- Closes an opening behind the keyboard of a console drawer, shows three lock lamps and carries the board beneath them (about 20 g).
- Datum: x from the middle, y from the opening's front edge, depth below the panel's top face.
- Opening: 349 × 71.5 mm, with a ledge 2.5 mm wide all round at depth 2. Inside the ledge a rim runs down to depth 10.5; its lower edge is free.
- Board: upper face at depth 8.3, screws from below at x 60 and 160, y 12 and 58.
- Lamps: light guides 3.1 × 1.5 mm at x 102.5, 116.5 and 130.5, y 23.5. Reset pin hole at x 145.5, y 23.5.
- Printed film: 342 × 44.5 × 0.25 mm, centred at y 36, to lie flush.
- Fitted from above by hand; no fasteners may show.
- Indoors, near low-voltage circuits. 3,000 a year.

With no fasteners allowed on top, the panel holds itself by four hooks that snap under the rim's free edge. It is moulded in flame-retardant PC-ABS, 2 mm thick, with 0.3 mm of play round its edge.

Each hook is 6 mm wide and about 1.4 thick, and catches by 0.8 mm. Bending it by that much over 8.7 mm strains its root by 1.5 × 1.4 × 0.8/8.7² = 2.2 %, acceptable for a few fittings. A notch through the panel above each barb lets the mould form the catch from above, without a slide.

Four drafted bosses reach down to the board and take thread-forming screws. Their blind holes stop short of the top face. A recess 0.25 mm deep sinks the film flush. The lamp windows are 3.5 × 1.8 mm, just over the light guides.

CAD program (CadQuery, mm):

```python
"""Indicator panel. The opening's front edge lies at y = 211 and the panel's top face at z = 19, with z upward."""

import cadquery as cq

WALL, DRAFT = 2.0, 1.0  # mouldings
BOSS, PILOT = 6.0, 2.4  # bosses for thread-forming screws
FILM = 0.25
PANEL_X, PANEL_Y, PANEL_Z, PANEL_LAP, RIM_Z = 174.5, (211, 282.5), 19, 2.5, 8.5
BARB_Z = RIM_Z - 0.2
OVERLAY, OVERLAY_Y = (342, 44.5), 247
LAMPS, RESET_X, LAMP_Y = (102.5, 116.5, 130.5), 145.5, 234.5
CONTROL_TOP = 10.7
CONTROL_HOLES = [(x, y) for x in (60, 160) for y in (223, 269)]

HOOKS = [cq.Location((x, PANEL_Y[1] - PANEL_LAP, 0)) for x in (-69, 69)] + [
    cq.Location((s * (PANEL_X - PANEL_LAP), 254, 0), (0, 0, 1), -90 * s) for s in (1, -1)
]

under = PANEL_Z - WALL

hook = (
    cq.Workplane("YZ")
    .polyline([
        (-0.2, under),
        (-0.1, BARB_Z),
        (0.8, BARB_Z),
        (0.8, BARB_Z - 0.9),
        (-0.2, BARB_Z - 3),
        (-1.4, BARB_Z - 3),
        (-1.6, under),
    ])
    .close()
    .extrude(3, both=True)
)
notch = cq.Workplane("XY").box(7, 4, 2 * WALL).translate((0, 1.8, PANEL_Z))

panel = (
    cq.Workplane("XY", origin=(0, sum(PANEL_Y) / 2, under))
    .box(2 * (PANEL_X - 0.3), PANEL_Y[1] - PANEL_Y[0] - 0.6, WALL, centered=(True, True, False))
    .edges("|Z")
    .fillet(1)
)
overlay = (
    cq.Workplane("XY", origin=(0, OVERLAY_Y, PANEL_Z - FILM))
    .box(OVERLAY[0] + 0.6, OVERLAY[1] + 0.6, FILM, centered=(True, True, False))
    .edges("|Z")
    .fillet(2.3)
)
panel = panel.cut(overlay)

for place in HOOKS:
    panel = panel.union(hook.val().moved(place))
    panel = panel.cut(notch.val().moved(place))  # the notch over each barb

bosses = (
    cq.Workplane("XY", origin=(0, 0, CONTROL_TOP))
    .pushPoints(CONTROL_HOLES)
    .circle(BOSS / 2)
    .extrude(under - CONTROL_TOP, taper=-DRAFT)
)
pilots = (
    cq.Workplane("XY", origin=(0, 0, CONTROL_TOP))
    .pushPoints(CONTROL_HOLES)
    .circle((PILOT + 0.1) / 2)
    .extrude(under + 0.6 - CONTROL_TOP, taper=0.6)
)
panel = panel.union(bosses).cut(pilots)

windows = (
    cq.Workplane("XY", origin=(0, 0, under))
    .pushPoints([(x, LAMP_Y) for x in LAMPS])
    .rect(3.5, 1.8)
    .extrude(WALL)
)
reset = cq.Workplane("XY", origin=(RESET_X, LAMP_Y, under)).circle(2.6 / 2).extrude(WALL)
panel = panel.cut(windows).cut(reset)

result = panel
```
